Design the rail that carries pipe and conduit fittings on a building. Take the centre of its outer back face as datum.

- Fixings: 12.7 mm bolts through the back at ±25.4, ±76.2 and ±127 mm along the rail, each up to 6 mm out lengthwise. Washers are 32 mm round inside or 41.3 mm square outside.
- Fittings: 41.3 mm wide, as is the rail they lie across.
- Relieved-corner nuts: 20 × 35 mm, entering a central 22.2 mm mouth and turning crosswise. They bite two edges 7.1 mm below the fitting face; their grooves take 3 mm. Bolt clamp force is 27 kN.
- Room: 340 mm long, 40 mm high.
- Loads: 10 kN spread towards the back, or 5 kN pulling one nut off it, held at the outermost fixings; 8.9 kN pull between adjacent fixings.
- Sheltered outdoor air, ISO 9223 C3, for 20 years.

We need 200,000 a year.

Bending and nut pull-off size this section. I make it 34.9 mm high in 2.67 mm strip. With fixings 6 mm out, 5 kN at mid-span gives 5,000 × 266/4 = 332,500 N mm. Over 2,340 mm³ through a slot that is 142 MPa, against a 228 MPa yield.

The inside width is 35.96 mm, so a 35 mm nut still fits crosswise. Inside bend radii of 1.35 mm leave a 1.5 mm flat land on each flange for the fitting. Cold-rolled DC01 takes those bends, but the coil must be certified for the yield.

Six slots, 14.3 × 28.6 mm, give each bolt 7.9 mm of travel either way. They are punched in the flat strip, 9.5 mm clear of the bends. At 61 km a year the section is roll formed, then sheared to 304.8 mm, midway between slots. Hot-dip galvanising comes last, so the cut ends and slot edges are coated too.

CAD program (CadQuery, mm):

```python
"""Channel. One strip, along Y, with the middle of its back on the origin."""

import cadquery as cq

WIDTH = 41.3
HEIGHT = 34.9  # 1-3/8 in
WALL = 2.67  # 12 gauge, the wall that channel nuts are rated in
MOUTH = 22.2  # 7/8 in between the lips
LIP = 7.1  # 9/32 in down to the edge that the nut bites; that edge stays square as slit
BEND_R = 1.35  # inside; the strip cracks under half its thickness, so the flange lands are 1.5 wide
SLOTS = 6
SLOT_WIDTH = 14.3
SLOT_LENGTH = 28.6
SLOT_PITCH = 50.8
LENGTH = SLOTS * SLOT_PITCH  # each cut falls midway between two slots

wall_x, lip_x, lip_z = WIDTH / 2, MOUTH / 2, HEIGHT - LIP
outer_r = BEND_R + WALL

# Back, wall, flange and return lip of the right half, then the left half
channel = (
    cq.Workplane("XZ")
    .moveTo(0, 0)
    # Outside of the strip
    .lineTo(wall_x - outer_r, 0)
    .tangentArcPoint((wall_x, outer_r), relative=False)
    .lineTo(wall_x, HEIGHT - outer_r)
    .tangentArcPoint((wall_x - outer_r, HEIGHT), relative=False)
    .lineTo(lip_x + outer_r, HEIGHT)
    .tangentArcPoint((lip_x, HEIGHT - outer_r), relative=False)
    .lineTo(lip_x, lip_z)
    # Inside of the strip
    .lineTo(lip_x + WALL, lip_z)
    .lineTo(lip_x + WALL, HEIGHT - outer_r)
    .tangentArcPoint((lip_x + outer_r, HEIGHT - WALL), relative=False)
    .lineTo(wall_x - outer_r, HEIGHT - WALL)
    .tangentArcPoint((wall_x - WALL, HEIGHT - outer_r), relative=False)
    .lineTo(wall_x - WALL, outer_r)
    .tangentArcPoint((wall_x - outer_r, WALL), relative=False)
    .lineTo(0, WALL)
    .close()
    .extrude(LENGTH / 2, both=True)
    .mirror("YZ", union=True)
)

# One row of slots in the back
slots = (
    cq.Workplane("XY")
    .rarray(1, SLOT_PITCH, 1, SLOTS)
    .slot2D(SLOT_LENGTH, SLOT_WIDTH, 90)
    .extrude(WALL)
)

result = channel.cut(slots)
```
